Each of four small stainless pads in a lab instrument is pushed up by a spring standing on a rocker's arm. Your part ties the pad to the arm, so that the spring keeps its preload and the arm can pull the pad down again.

Heights are from the arm's top face. The pad has a reamed 2.5 mm bore, 5 deep, opening downward at +10. The spring between them is 4.3 inside. The arm is 3 thick with a 4.2 mm hole. It tilts by 11.3°, which moves the hole's upper and lower mouths about 0.3 sideways in opposite directions, while the stem stays upright; they must not touch. The instrument's floor is at −5.5 with the pad down.

The preload is 22 N, carried all the time. The surroundings are damp at worst, with traces of bleach. The arm has to be assembled from above, and the joint under it must be undone for repair. 400 a year.

With the pad at rest the whole 22 N runs through this stem in tension, so both of its ends must hold it.

I turn it from drawn 303 bar of 3 mm and leave that diameter as it comes. It clears the spring by 0.65 and the arm's hole by 0.6 all round, enough for the tilt.

The top is a 2.52 mm spigot, 4 long, pressed into the pad up to a shoulder at +10. The shoulder sets the spring's length. Some 3.4 mm of it grips: even at 20 MPa of pressure and a friction of 0.1 that holds 53 N. The bore's last millimetre stays free, so the shoulder always seats first.

Below the arm a standard 2.3 mm E-clip sits in a groove 0.65 wide and comes off with pliers. The groove is the thinnest place, 4.15 mm², and sees about 5 MPa. The tail ends at −5, half a millimetre above the floor.

CAD program (OpenSCAD, mm):

```openscad
// Pad stem. Pressed into the pad up to its shoulder. Through its clip the rocker pulls the pad down.

$fn = 96;

LEAD_IN = 0.3;                              // chamfer on bores and shaft ends
RUN_PLAY = 0.05;
PAD_CLIP = [2.3, 6, 0.6];
ARM_T = 3;
PAD_STEM_D = 3;
PAD_TAIL = 2;
SPIGOT_D = 2.5;
SPIGOT_L = 4;
SPIGOT_PRESS = 0.02;
PAD_SPRING_L = 10;

// Radius and height from the spigot's end down to the tail; the origin is on the rocker's arm.
module pad_stem_outline() {
    end = PAD_SPRING_L + SPIGOT_L;
    spigot = (SPIGOT_D + SPIGOT_PRESS) / 2;
    stem = PAD_STEM_D / 2;
    polygon([
        [0, end],
        [spigot - LEAD_IN, end],
        [spigot, end - 2 * LEAD_IN],
        [spigot, PAD_SPRING_L],
        [stem, PAD_SPRING_L],
        [stem, -ARM_T - PAD_TAIL],
        [0, -ARM_T - PAD_TAIL]
    ]);
}

module pad_stem() {
    clip_groove = PAD_CLIP[2] + RUN_PLAY;
    rotate_extrude()
        difference() {
            pad_stem_outline();
            translate([PAD_CLIP[0] / 2, -ARM_T - clip_groove])
                square([PAD_STEM_D, clip_groove]);
        }
}

pad_stem();
```
